We need the rod that joins one piston of a guided air cylinder to its tool plate, and fixes the plate's position along the stroke.

Its front end, the datum, rests on the floor of a slot in the plate. The slot is 13 wide and 3.5 deep; an M8 cap screw comes through the floor and reaches 12.5 beyond it. The rod mustn't turn there. The piston's seat is 103.5 behind the datum. Ahead of the seat the piston has a 13 mm centring bore, 2 deep; behind it, an M8 thread runs through 12 mm.

In between, the rod slides in bushes of 16.00 at least and through a rubber seal, which is fitted over the front end. End stops pull on the piston joint with 1.4 kN. A side load of 18 N acts 71.5 ahead of the first bush. 5,000 a year, running on air without oil.

Wear and sealing set the surface, so this is C45, turned, ground to 15.94 and given 20 microns of hard chrome, then polished. It ends at 15.98 in bushes of 16.00. The chrome stays off the neck and both threads: it would use up the neck's 0.04 of play and add 0.08 to the stud's pitch diameter. Bending is small: 18 x 71.5 / 402 = 3 MPa.

Two flats 12.9 across key the front end in the 13 mm slot, and take a 13 mm spanner on the bench. They are 5 long and run out at 30 degrees, so the seal rides over them. Between them the end is tapped M8, 16 deep.

At the rear, a 12.96 neck centres the piston. It is 2.5 long for a bore 2 deep, so the piston seats on the neck's end and not on the shoulder. The M8 stud has a relief 6.2 across, the weakest section: 1,400 / 30.2 = 46 MPa from the end stop, besides the tightening load.

The part in build123d (millimetres):

```python
"""Rod A."""

import math
from build123d import *

BORE, ROD_D, STROKE = 32, 16, 30
M8 = (8, 1.25, 6.8)
POINT = 140  # the drills' point angle
BREAK = 0.3  # chamfer on edges and on the mouths of holes
LEAD_ANGLE = 30  # of every lead-in that a seal passes
LEAD = 0.5  # its height on the radius
LEAD_SLOPE = math.tan(math.radians(LEAD_ANGLE))
LEAD_L = LEAD / LEAD_SLOPE
SEAT_D = BORE + 2 * LEAD  # here only the reach of a groove's cut, well outside the rod
COVER_SUNK = 4  # the air holds each cover on its circlip, this far inside the body
ROD_COVER_L = 48
BUMPER_T = 4
SPIGOT_L = 1.3
BEAD_L = 0.7
HUB_L = SPIGOT_L + BEAD_L
PISTON_L = 12
PILOT_D, PILOT_L, PILOT_PLAY = 13, 2, 0.04  # in the hub: centres it on the rod
PLATE_T = 16
PLATE_GAP = 14  # to the body, retracted: a pinch point that the host machine guards
CHANNEL_W = 13
ROD_A_RECESS = 3.5
ROD_GROUND_D = ROD_D - 0.06  # f7 once it has its 20 microns of hard chrome; polished to Ra 0.2
KEY_AF, KEY_L = CHANNEL_W - 0.1, 5  # rod A's two flats key it to the plate, and take a spanner of 13 on the bench
ROD_THREAD_L, ROD_DRILL_L = 16, 20  # M8 in rod A
STUD_L, STUD_RELIEF_D, STUD_RELIEF_L, STUD_CHAMFER = PISTON_L, 6.2, 2, 1  # M8 for the piston
NECK_L = PILOT_L + 0.5  # the piston seats on its end, clear of the shoulder
PLATE_X = -(PLATE_GAP + STROKE + PLATE_T)
ROD_A_X = PLATE_X + PLATE_T - ROD_A_RECESS
PISTON_X = COVER_SUNK + ROD_COVER_L + BUMPER_T
SHOULDER_X = PISTON_X - HUB_L + PILOT_L - NECK_L  # of the rods
ROD_A_L = SHOULDER_X - ROD_A_X
BASE = (Align.CENTER, Align.CENTER, Align.MIN)


def point_length(d):
    """How far a drill's point runs ahead of its full diameter."""
    return d / 2 / math.tan(math.radians(POINT / 2))


def half_section(*corners):
    """A sketch to revolve about z, from its (radius, z) corners."""
    with BuildSketch(Plane.XZ, mode=Mode.PRIVATE) as half:
        Polygon(*corners, align=None)
    return half.sketch


def turned(*corners):
    section = half_section(*corners)
    with BuildPart() as solid:
        revolve(section, Axis.Z)
    return solid.part


def rims(builder, *places):
    """The round edges at these (diameter, z)."""
    return [edge for edge in builder.edges().filter_by(GeomType.CIRCLE)
            if any(math.dist((2 * edge.radius, edge.arc_center.Z), place) < 0.001 for place in places)]


def groove_section(d, width, at):
    """An outside groove of floor diameter d, centred on z = at."""
    return half_section((d / 2, at - width / 2), (SEAT_D, at - width / 2), (SEAT_D, at + width / 2), (d / 2, at + width / 2))


def tapped_hole(thread, length, drilled, flat=False):
    """The room of a blind tapped hole with a chamfered mouth, from z = 0 down."""
    r, core = thread[0] / 2, thread[2] / 2
    tip = drilled + (0 if flat else point_length(thread[2]))
    return turned((0, 0), (0, -tip), (core, -drilled), (core, -length), (r, -length), (r, -BREAK), (r + BREAK, 0))


def facing(at, outward):
    """A place on a face, with z pointing out of it."""
    return Location(Plane(at, z_dir=outward))


def rod_blank(length):
    """The rod before its flats and tapped hole; length is that to the shoulder."""
    r, neck, seat = ROD_GROUND_D / 2, PILOT_D - PILOT_PLAY, length + NECK_L
    shaft = half_section((0, 0), (r - LEAD, 0), (r, LEAD_L), (r, length), (0, length))
    relief = groove_section(STUD_RELIEF_D, STUD_RELIEF_L, seat + STUD_RELIEF_L / 2)
    with BuildPart() as rod:
        revolve(shaft, Axis.Z)  # with a lead-in for the rod seal
        with Locations((0, 0, length)):
            Cylinder(neck / 2, NECK_L, align=BASE)  # the piston's pilot
            Cylinder(M8[0] / 2, NECK_L + STUD_L, align=BASE)
        revolve(relief, Axis.Z, mode=Mode.SUBTRACT)
        chamfer(rims(rod, (ROD_GROUND_D, length), (neck, seat)), BREAK)
        chamfer(rims(rod, (M8[0], seat + STUD_L)), STUD_CHAMFER)
    return rod.part


blank, screw_hole = rod_blank(ROD_A_L), tapped_hole(M8, ROD_THREAD_L, ROD_DRILL_L)
flat, outside = KEY_AF / 2, ROD_D / 2
with BuildPart() as rod:
    add(blank)
    with Locations(facing((0, 0, 0), (0, 0, -1))):
        add(screw_hole, mode=Mode.SUBTRACT)
    # the flats, with a lead-in for the slot and a run-out that the rod seal rides over
    with BuildSketch(Plane.YZ):
        Polygon((flat - BREAK, 0), (outside, 0), (outside, KEY_L + (outside - flat) / LEAD_SLOPE), (flat, KEY_L), (flat, BREAK / LEAD_SLOPE), align=None)
        mirror(about=Plane.YZ)
    extrude(amount=outside, both=True, mode=Mode.SUBTRACT)

result = rod.part
```
